The belly of our tracked vehicle has an opening through which a fitter reaches the drive chains and the towing clutches. It needs a cover.

The opening is 160 mm across and 290 mm long, with 15 mm corners, in a flat floor plate 6 mm thick. Round it the floor has eight M6 threads in two rows 176 mm apart. Each row has four threads at 90 mm pitch, centred on the opening.

The floor's underside is 110 mm above the ground, and the vehicle drives over sills 80 mm high. It is washed down after use, and water that gets into the hull must find its way out here. Nothing rests on the cover. Three a year.

A flat plate does this job. It is cut by laser from 3 mm S235 and painted.

It measures 192 × 322 mm and so laps the opening by 16 mm all round. The screw rows lie in the middle of that lap, 8 mm from the cover's edge. The eight holes are 6.6 mm for M6. The pattern is symmetrical, so the cover fits either way round.

It lies under the floor plate, which makes the opening a shallow sump 6 mm deep, the lowest place in the hull. An 8 mm hole in the cover's middle drains it. For the same reason there is no gasket.

With button-head screws the cover hangs 3 + 3.3 = 6.3 mm below the floor. That leaves 103 mm over the ground, clear of an 80 mm sill.

The model, in CadQuery:

```python
"""Hatch cover. Its hole drains the hull. With it off, a hand reaches the track chains and the towing clutches, which are released at the motors' output shafts.
Drawn in the vehicle's place: y runs rearward, the opening's centre is at y = 315, and the cover's underside is z = 0."""

import cadquery as cq


def grid(xs, ys):
    return [(x, y) for x in xs for y in ys]


CLEAR = {3: 3.4, 4: 4.5, 5: 5.5, 6: 6.6, 8: 9, 10: 11, 12: 13.5, 16: 17.5}
HATCH, HATCH_T, HATCH_SCREWS, DRAIN_D = (80, 170, 460), 3, grid((-88, 88), (180, 270, 360, 450)), 8  # under the track chains

half, front, rear = HATCH
cover = (
    cq.Workplane("XY")
    .center(0, (front + rear) / 2)
    .rect(2 * (half + 16), rear - front + 32)
    .extrude(HATCH_T)
    .edges("|Z")
    .fillet(10)
    .faces(">Z")
    .workplane(origin=(0, 0, 0))
    .pushPoints(HATCH_SCREWS)
    .hole(CLEAR[6])
    .faces(">Z")
    .workplane(origin=(0, 0, 0))
    .pushPoints([(0, (front + rear) / 2)])
    .hole(DRAIN_D)
)

result = cover
```
